This housing covers a splash-proof 400 V plug's terminals, serves as the grip and leads the cable out, 200,000 a year. From its front face rearward it closes by a 48 degree turn on a collar (radius 24.4 outside, 22.7 in its mouth, end at 10.3 mm) with lugs to radius 25.9 at 3.8 on top and both sides, admits a sprung tooth 4 mm wide to radius 27.5 at one side, clears terminals reaching radius 21.2 (18 from 21 to 25.5), and gives the socket's lid a catch on top near 44. Its rear end holds a rubber rim 3.7 thick, from radius 12.2 to a 14.7 bead, then from 44 a cable-gripping ring of radius 15.2 with four keyways 2.2 wide, and carries a 38 x 3 nut, turned with 5 Nm, that must stop at 65.5; the hand pulls with 150 N.

Thread, catch, lock and grip in one insulating piece call for moulding in PA6 V0, with walls near 1.9 mm.

At the front, ledges take the lugs and carry the 150 N. Windows behind them let the mould's steel form their rear faces; another window admits the tooth. Ribs stop the turn at shut and open. All these openings lie outside the splash seal: the collar's end enters a groove whose inner tongue, radius 22.72 to 22.74 mm, is 0.03 tight in the mouth.

The shell, radius 23.5, clears the terminals and narrows to a neck of 17.3. A fin on a 2 mm web rises to 33.6 for the lid, and a thin flange in front of the nut gives the fingers a hold.

In the neck, a groove 2 mm wide squeezes the 2.5 mm bead by 20%. A step at 44 takes the gripping ring's thrust, and four pointed keys stop it turning. The neck's end stops the nut.

The model, in CadQuery:

```python
"""Housing."""

import cadquery as cq
from math import cos, hypot, radians, sin, tan

DRAFT = 0.6
SLOPE = tan(radians(DRAFT))
WALL = 1.9
PLAY = 0.2
RELIEF = 0.25  # depth of the pointer
JOINT_Z = 39
COLLAR_R = 24.4
COLLAR_END = 49.3
TWIST = 48
OPEN_STOP = TWIST + 3  # past the mark, so that the lugs enter freely at it
WINDOWS = [(90, -9.2, -2), (90, 2, 9.2), (0, -15, 1), (180, 7, 18)]
WINDOW_Z, WINDOW_L, WINDOW_CORNER = 3.9, 4.3, 0.8
LUG_HALF = 9.5
LUGS = [(90, -LUG_HALF, LUG_HALF), (0, -13.5, 1.3), (180, 8, 18.3)]
LUG_R = 25.9
STOP_W, OPEN_STOP_W, STOP_LEAD = 2.5, 4, 0.8
LATCH_SIDE = 180
TOOTH_W = 4
TOOTH_SWING = 1.6
LATCH_WINDOW_Z = 3.5
LIP_R, LIP_L, RING_R, RING_L = 29.2, 1.4, 28.2, 12
RING_MARK_L, RING_MARK_ARC = 5, 7
RING_BORE_R, LEDGE_R, GROOVE_END = LUG_R + 0.3, COLLAR_R + PLAY, 7.9
TONGUE_R, TONGUE_Z = 22.72, 8.4  # sealing tongue, 0.03 tight in the collar's mouth
SHELL_R, SHELL_END, NECK_R, NECK_Z = 23.5, 24.5, 17.3, 32
SPINE_W, SPINE_FLARE, SPINE_BLEND, SHOULDER_BLEND, ROOT_BLEND = 13, 6, 8, 3, 1
GRIP_R, GRIP_Z, GRIP_T, GRIP_RISE = 22.2, 39, 2.3, 45
FIN_TOP, FIN_R, FIN_END, FIN_W, FIN_FOOT_W, FIN_CAP, FIN_WEB = 33.6, 21.2, 44, 6, 11, 1.7, 2
THREAD_D, THREAD_PITCH, THREAD_Z = 38, 3, 56  # moulded thread, drawn plain behind its first turn
LEAD_ANGLE, LEAD_Z = 85, 54  # where the first turn starts
HOUSING_L = 65.5
SEAT_R, SEAT_W, SEAT_Z, SEAT_BORE_R = 12.2, 2, 40.3, 11  # ring groove for the seal's rim
STEP_R, STEP_Z = SEAT_R + SEAT_W, 44  # the step that takes the clamping ring's thrust
RIB_W, RIB_L, RIB_POINT = 1.8, 9, 3  # keys in the neck against the nut's drag
NECK_BORE_R = NECK_R - WALL
LENGTH = 128
SEAL_LIP_T = 1
FINGERS = 4
FINGER_ANGLES = [i * 360 / FINGERS for i in range(FINGERS)]


def outline(*corners, on="XZ"):
    """A closed outline through corners (u, v) or (u, v, radius); by default the half section of a round piece."""
    face = cq.Face.makeFromWires(cq.Wire.makePolygon([cq.Vector(*c[:2]) for c in corners], close=True))
    for u, v, radius in (c for c in corners if len(c) == 3):
        corner = min(face.Vertices(), key=lambda p: hypot(p.X - u, p.Y - v))
        face = face.fillet2D(radius, [corner])
    base = cq.Workplane(on)
    return base.add(face.outerWire().moved(cq.Location(base.plane))).toPending()


def side(angle, r=0):
    """The plane that faces outward at this angle, r from the axis; its y runs along the plug."""
    c, s = cos(radians(angle)), sin(radians(angle))
    return cq.Plane(origin=(r * c, r * s, 0), xDir=(-s, c, 0), normal=(c, s, 0))


def pad(profile, inner, outer):
    """What an outline on a side plane covers of the tube between two radii."""
    tube = outline((inner, -1), (outer, -1), (outer, LENGTH), (inner, LENGTH)).revolve()
    return profile.extrude(2 * outer).intersect(tube)


def edges_on(part, r, z0, z1):
    """The edges that lie on the cylinder of radius r, between z0 and z1."""
    return [e for e in part.edges().vals() if all(abs(hypot(p.x, p.y) - r) < 0.01 and z0 < p.z < z1 for p in e.positions([0, 0.5, 1]))]


def windows():
    """The openings of the ring, from the ledges outward; the last is the latch's."""
    openings = []
    half = TOOTH_W / 2 + TOOTH_SWING
    for angle, u0, u1, z in [*((*window, WINDOW_Z) for window in WINDOWS), (LATCH_SIDE, -half, half, LATCH_WINDOW_Z)]:
        opening = (
            cq.Workplane(side(angle, LIP_R + 1))
            .center((u0 + u1) / 2, z + WINDOW_L / 2)
            .sketch()
            .rect(u1 - u0, WINDOW_L + 0.25)
            .vertices()
            .fillet(WINDOW_CORNER)
            .finalize()
            .extrude(-15, taper=DRAFT)
            .cut(cq.Workplane("XY").cylinder(2 * RING_L, LEDGE_R))
        )
        openings.append(opening)
    return openings


def waist(inset, start, end):
    """The housing's middle, inset from its skin: a shoulder down to the neck, and a spine under the fin."""
    taper = SLOPE * (end - start) / 2 if inset else 0
    wide = SHELL_R + SHELL_END * (SHELL_R - NECK_R) / (NECK_Z - SHELL_END)
    half, shift = SPINE_W / 2 - inset, inset / 3
    lean = tan(radians(SPINE_FLARE))
    flare = half + end * lean

    def at_spine_root(e):
        """Whether the edge runs where a side of the spine meets the shoulder or the neck."""
        on_side = all(abs(abs(p.x) - half - (end + 1 - p.z) * lean) < 0.01 for p in e.positions([0, 0.5, 1]))
        return on_side and e.Center().z < end and e.Center().y < FIN_TOP - 1

    cone = outline((0, -shift), (wide - inset, -shift), (NECK_R - inset + taper, NECK_Z - shift, SPINE_BLEND + 1 + inset),
                   (NECK_R - inset + taper / 3, end + 1), (0, end + 1), on=side(180)).revolve()
    spine = outline((-flare, 1), (flare, 1), (half, end + 1), (-half, end + 1)).extrude(-FIN_TOP)
    barrel = outline((0, start), (SHELL_R - inset + taper, start), (SHELL_R - inset - taper, end), (0, end), on=side(180)).revolve()
    body = cone.union(spine).edges().filter(at_spine_root).fillet(SPINE_BLEND + inset).intersect(barrel)
    skin = max(body.faces().vals(), key=lambda f: f.Area())
    rim = [e for e in skin.Edges() if SHELL_END - 3 < e.Center().z < end - 0.1]
    return body.newObject(rim).fillet(SHOULDER_BLEND - inset)


def fin():
    """The lug for the socket's lid: a curved cap that flares forward, on a thin web."""
    centre = (FIN_TOP - FIN_R, GRIP_Z)
    start, middle = [(centre[0] + FIN_R * cos(radians(a)), centre[1] + FIN_R * sin(radians(a))) for a in (-63, -31.5)]
    profile = (
        cq.Workplane("YZ")
        .moveTo(*start)
        .threePointArc(middle, (FIN_TOP, GRIP_Z))
        .lineTo(FIN_TOP, FIN_END)
        .lineTo(FIN_TOP - FIN_CAP, FIN_END)
        .radiusArc((SHELL_R + 2, GRIP_Z + GRIP_T - 0.4), 9)
        .lineTo(start[0], GRIP_Z + 1)
        .close()
        .extrude(FIN_FOOT_W, taper=DRAFT)
    )
    # The pocket beside the web widens outward by a degree
    widening = FIN_FOOT_W * tan(radians(1))
    web, outside = FIN_WEB / 2, FIN_WEB / 2 + FIN_FOOT_W
    bowl = cq.Solid.makeCone(FIN_R - FIN_CAP, FIN_R - FIN_CAP + widening, FIN_FOOT_W,
                             cq.Vector(web, *centre), cq.Vector(1, 0, 0))
    pocket = (
        outline((web, GRIP_Z - FIN_R), (outside, GRIP_Z - FIN_R), (outside, GRIP_Z + widening), (web, GRIP_Z))
        .extrude(-FIN_TOP)
        .intersect(cq.Workplane(obj=bowl))
    )
    return (
        cq.Workplane("XZ")
        .moveTo(FIN_W / 2, FIN_END + 1)
        .lineTo(FIN_W / 2, GRIP_Z - 1)
        .tangentArcPoint((FIN_FOOT_W / 2, GRIP_Z - FIN_R), relative=False)
        .lineTo(-1, GRIP_Z - FIN_R)
        .lineTo(-1, FIN_END + 1)
        .close()
        .extrude(-(FIN_TOP + 1))
        .intersect(profile)
        .edges()
        .filter(lambda e: e.BoundingBox().xmin > 1 and e.Center().y > SHELL_R + 2)
        .fillet(0.5)
        .cut(pocket)
        .mirror("YZ", union=True)
    )


def finger_flange():
    """A thin disc round the neck that rises to the fin."""
    front, back, thin = GRIP_Z - 0.2, GRIP_Z - 0.2 + GRIP_T, (GRIP_R + 1) * SLOPE
    top = FIN_TOP - FIN_CAP / 2
    middle, rise = radians((GRIP_RISE - 90) / 2), radians(GRIP_RISE)
    faces = outline((0, front), (GRIP_R + 1, front + thin), (GRIP_R + 1, back - thin), (0, back)).extrude(FIN_TOP, both=True)
    return (
        cq.Workplane("XY", origin=(0, 0, front - 1))
        .moveTo(0, -GRIP_R)
        .threePointArc((GRIP_R * cos(middle), GRIP_R * sin(middle)), (GRIP_R * cos(rise), GRIP_R * sin(rise)))
        .spline([(FIN_W / 2 - 0.1, top)], tangents=[(-1.3 * sin(rise), 1.3 * cos(rise)), (0, 0.9)],
                scale=False, includeCurrent=True)
        .lineTo(0, top)
        .close()
        .extrude(GRIP_T + 2)
        .intersect(faces)
        .edges()
        .filter(lambda e: e.Center().x > 2 and e.Length() > GRIP_T + 1)
        .fillet(0.7)
        .mirror("YZ", union=True)
    )


def first_turn():
    """The start of the neck's thread, which shows before the nut's skirt."""
    root, crest = NECK_R - 0.3, THREAD_D / 2 - 0.1
    helix = cq.Workplane(obj=cq.Wire.makeHelix(THREAD_PITCH, 0.95 * THREAD_PITCH, NECK_R))
    return (
        outline((root, -1.2), (crest, -0.35), (crest, 0.35), (root, 1.2))
        .sweep(helix, isFrenet=True)
        .cut(outline((root, -1), (crest + 1, -1), (crest, 5), on="XY").extrude(1.4, both=True))
        .rotate((0, 0, 0), (0, 0, 1), LEAD_ANGLE)
        .translate((0, 0, LEAD_Z))
    )


shoulder, seat_wall = COLLAR_END + PLAY / 2 - JOINT_Z, STEP_Z - SEAL_LIP_T

# Ring, waist, neck with its thread, finger flange and fin
ring = outline((0, 0), (LIP_R, 0, 0.5), (LIP_R, LIP_L, 0.6), (RING_R, LIP_L + 1, 0.8), (RING_R, RING_L - 0.2, 1.2),
               (SHELL_R - 1, RING_L + 0.2), (0, RING_L + 0.2)).revolve()
neck = outline((0, GRIP_Z + 1), (NECK_R, GRIP_Z + 1), (NECK_R, THREAD_Z - 1), (THREAD_D / 2, THREAD_Z),
               (THREAD_D / 2, HOUSING_L - 0.4), (THREAD_D / 2 - 0.6, HOUSING_L), (0, HOUSING_L)).revolve()
housing = ring.union(waist(0, RING_L - 1, GRIP_Z + 0.6)).union(neck).union(finger_flange()).union(fin())

# Blends at the roots of ring, fin and flange
roots = edges_on(housing, SHELL_R, RING_L - 1, RING_L + 1) + edges_on(housing, NECK_R, GRIP_Z + 1, FIN_END)
housing = housing.newObject(roots).fillet(ROOT_BLEND)
roots = []
for edge in edges_on(housing, SHELL_R, GRIP_Z - FIN_R, GRIP_Z):
    p = edge.positionAt(0.5)
    if abs(p.x) < FIN_WEB or p.y > NECK_R and p.z < SHELL_END - 1.5:
        roots.append(edge)
housing = housing.newObject(roots).fillet(ROOT_BLEND)
housing = housing.newObject(edges_on(housing, NECK_R, GRIP_Z - 1, GRIP_Z + 1)).fillet(ROOT_BLEND)
housing = housing.union(first_turn())

# Wiring room, groove and tongue for the collar, groove for the seal, and the neck's bore with its pointed keys
bore = outline(
    (0, 0), (RING_BORE_R + 0.1, 0), (RING_BORE_R, GROOVE_END), (LEDGE_R, GROOVE_END), (LEDGE_R - 0.03, shoulder),
    (TONGUE_R + 0.02, shoulder), (TONGUE_R, TONGUE_Z + 0.7), (TONGUE_R - 0.3, TONGUE_Z), (NECK_BORE_R, TONGUE_Z),
    (NECK_BORE_R, GRIP_Z), (SEAT_BORE_R - 0.1, GRIP_Z), (SEAT_BORE_R, seat_wall), (SEAT_R, seat_wall, 0.4),
    (SEAT_R + 0.03, SEAT_Z), (STEP_R - 0.04, SEAT_Z), (STEP_R, STEP_Z), (NECK_BORE_R, STEP_Z),
    (NECK_BORE_R + (HOUSING_L - STEP_Z) * SLOPE, HOUSING_L), (0, HOUSING_L)).revolve()
housing = housing.cut(waist(WALL, TONGUE_Z - 1, GRIP_Z)).cut(bore)
flank = [(RIB_W / 2, STEP_Z), (RIB_W / 2 - 0.05, STEP_Z + RIB_L - RIB_POINT), (0.3, STEP_Z + RIB_L)]
for angle in FINGER_ANGLES:
    key = outline(*flank, *[(-u, z) for u, z in flank[::-1]], on=side(angle))
    housing = housing.union(pad(key, STEP_R, NECK_R - 1))

# A ledge before each window, and the ribs that stop the twist at shut and open
for angle, u0, u1 in WINDOWS:
    u0, u1 = u0 + WINDOW_CORNER, u1 - WINDOW_CORNER
    ledge = outline((u0 + 0.3, 0), (u1 - 0.3, 0), (u1, WINDOW_Z + 1), (u0, WINDOW_Z + 1), on=side(angle))
    housing = housing.union(pad(ledge, LEDGE_R + 0.05, RING_R - 1))
for angle, u0, width in [*((angle, nose, STOP_W) for angle, _, nose in LUGS), (90 - OPEN_STOP, -LUG_HALF, -OPEN_STOP_W)]:
    u1, lean, front = u0 + width, width * SLOPE, WINDOW_Z + 0.5
    rib = outline((u0 + lean, front + STOP_LEAD), (u0 + width / 4, front), (u1 - 2 * lean, front),
                  (u1, GROOVE_END + 0.5), (u0, GROOVE_END + 0.5), on=side(angle))
    housing = housing.union(pad(rib, LEDGE_R + 0.05, RING_R - 1))
for opening in windows():
    housing = housing.cut(opening)
housing = housing.newObject(edges_on(housing, RING_R, LATCH_WINDOW_Z - 0.3, WINDOW_Z + WINDOW_L + 0.3)).fillet(0.5)

# Pointer to the marks for shut and open, which are on the piece that bears the collar
mark = outline(*[(RING_R * cos(radians(TWIST + i * RING_MARK_ARC) / 2), WINDOW_Z + abs(i) * RING_MARK_L) for i in (-1, 0, 1)], on=side(0))
housing = housing.cut(pad(mark, RING_R - RELIEF, LIP_R))

result = housing
```
